Between the poles of an alternator's rotor, five M8 screws pull wedges inward against the field coils. The rotor core is a stack of 0.65 mm sheets and can't be tapped, so something in a slot of the core has to take the screws.

Radii are from the shaft's axis, lengths from the core's middle.
- Slot: T-shaped, open at both ends of the 460 mm core. Room 20.4 mm wide, from radius 79 to 96 mm; mouth 14 mm wide, out to 101.8 mm.
- Screws: at 0, ±95 and ±190 mm. Their tips start at radius 90 mm and move inward by up to 8 mm as the coils settle.
- An insulating sleeve, 10.5 mm in diameter, stands round each screw and ends at radius 104 mm.
- Pull: 12 kN of preload on each screw; the coils push with 9.3 kN at 2,250 rpm.
- Quantity: 2,000 a year.

One long T-nut takes all five screws. It slides in from the core's end, keeps the threads at their pitch, and spreads the pull over the sheets. Loose nuts would have to be found blind, deep between the coils.

The foot is 20 x 15 mm and bears under both lips, 3 mm on each side. Over one screw's 95 mm that is 12 kN / (2 x 3 x 95 mm²) = 21 MPa, which the soft core sheets stand.

A tongue, 13 mm wide and 8 mm high, fills the mouth. It reaches radius 104 mm, where the sleeves stand, and adds thread where the screws enter. They hold over 14 mm from the start. The thread goes right through, 23 mm, so settling screws never run out of it.

The bar is 459 mm long and stays within the core. It is sawn from drawn C45 T-section, so only the five threads need machining.

The model, in CadQuery:

```python
"""Wedge bar.

x runs along the shaft from the core's middle; z points away from the shaft, from the foot's shoulders at radius 96 mm.
"""

import cadquery as cq

VEE_SCREW_M = 8
CORE_X = 335
CORE_L = 460
POLE_MID_X = CORE_X + CORE_L / 2
VEE_XS = [POLE_MID_X + 95 * k for k in range(-2, 3)]
NUT_BAR_W = 20
NUT_BAR_T = 15
NUT_BAR_L = CORE_L - 1
NUT_TONGUE_W = 13
NUT_TONGUE_H = 8


def wedge_screw_places():
    return [(x - POLE_MID_X, 0) for x in VEE_XS]


def wedge_bar_outline():
    half = [(NUT_BAR_W / 2, -NUT_BAR_T), (NUT_BAR_W / 2, 0), (NUT_TONGUE_W / 2, 0), (NUT_TONGUE_W / 2, NUT_TONGUE_H)]
    return half + [(-u, v) for u, v in half[::-1]]


result = (
    cq.Workplane("YZ")
    .polyline(wedge_bar_outline())
    .close()
    .extrude(NUT_BAR_L / 2, both=True)
    .copyWorkplane(cq.Workplane("XY", origin=(0, 0, NUT_TONGUE_H)))
    .pushPoints(wedge_screw_places())
    .hole(VEE_SCREW_M)
)
```
